Background: a rigid suction pipe, 110 mm outside, runs down the stern of an underwater vehicle. Its clamp hangs below this part, which reaches out from the frame's bottom rail.

Requirements, measured from the pipe's upright axis, outward positive:

- The rail is a 40 mm square tube in 316. Its top face spans -105 to -65 mm; the part lies on that level.
- Two M8 screws hang the clamp at -48, 60 mm to either side. They are put in from above.
- The pipe is brought in from outside, sideways, with the part already in place. It must not rub.
- The part may reach 60 mm beyond the axis and 150 to either side.
- Load on the screws: 300 N down in all, which is a blocked pipe during a lift. It acts on the pipe's axis, 48 mm beyond the screws, and the clamp passes its moment on to the part.
- Sea water to 6,000 m; wet and salty on deck.
- Quantity: two a year.

A flat plate laid on the rail puts the screws where they are needed without a bend. It is laser cut from 5 mm 316, the rail's own metal, and welded on. It laps the top of the rail by 20 mm.

The pipe comes in sideways, so the opening is a notch rather than a hole. It is 114 mm wide and open at the outer edge, which leaves 2 mm around the pipe. The plate is 130 x 220 mm with 8 mm corner radii, and ends 45 mm beyond the pipe's axis.

The two 9 mm holes sit 17 mm out from the rail's face, with 15 mm of metal between hole and notch. The 300 N acts on the pipe's axis, 65 mm out from the rail's face, so the plate bends there under 19,500 N·mm. Over its 220 mm width that is 19,500/917 = 21 MPa. Across the holes, where 140 mm of width is left, it is 14,400/583 = 25 MPa. 316 yields at about 205 MPa, so most of its strength is in reserve for knocks on the pipe.

The model, in FreeCAD:

```python
"""Hose shelf."""

import FreeCAD as App
import Part
from FreeCAD import Vector

CLEAR = {3: 3.4, 4: 4.5, 5: 5.5, 6: 6.6, 8: 9, 10: 11, 12: 13.5, 16: 17.5}
TUBE = 40
FRAME_FLAT = 530
RAIL_AT = FRAME_FLAT - TUBE / 2
HOSE_D = 110
HOSE_X = 595
HOSE_SHELF_T, HOSE_SHELF_W, HOSE_SHELF_END = 5, 220, 640
CLAMP_HANGER = (-48, 60)


def holes(points, d):
    return [Part.makeCylinder(d / 2, HOSE_SHELF_T, Vector(x, y, 0)) for x, y in points]


shelf = Part.makeBox(
    HOSE_SHELF_END - RAIL_AT, HOSE_SHELF_W, HOSE_SHELF_T,
    Vector(RAIL_AT - HOSE_X, -HOSE_SHELF_W / 2, 0),
)
corners = [e for e in shelf.Edges if e.BoundBox.ZLength > HOSE_SHELF_T / 2]
shelf = shelf.makeFillet(8, corners)

# the hose slot, open at the outer edge
r = (HOSE_D + 4) / 2
arc = Part.Arc(Vector(0, r, 0), Vector(-r, 0, 0), Vector(0, -r, 0)).toShape()
sides = Part.makePolygon([
    Vector(0, -r, 0), Vector(HOSE_D, -r, 0), Vector(HOSE_D, r, 0), Vector(0, r, 0),
])
slot = Part.Face(Part.Wire([arc] + sides.Edges)).extrude(Vector(0, 0, HOSE_SHELF_T))

shelf = shelf.cut(slot)
for hole in holes([(CLAMP_HANGER[0], s * CLAMP_HANGER[1]) for s in (-1, 1)], CLEAR[8]):
    shelf = shelf.cut(hole)

result = shelf
Part.show(result)
```
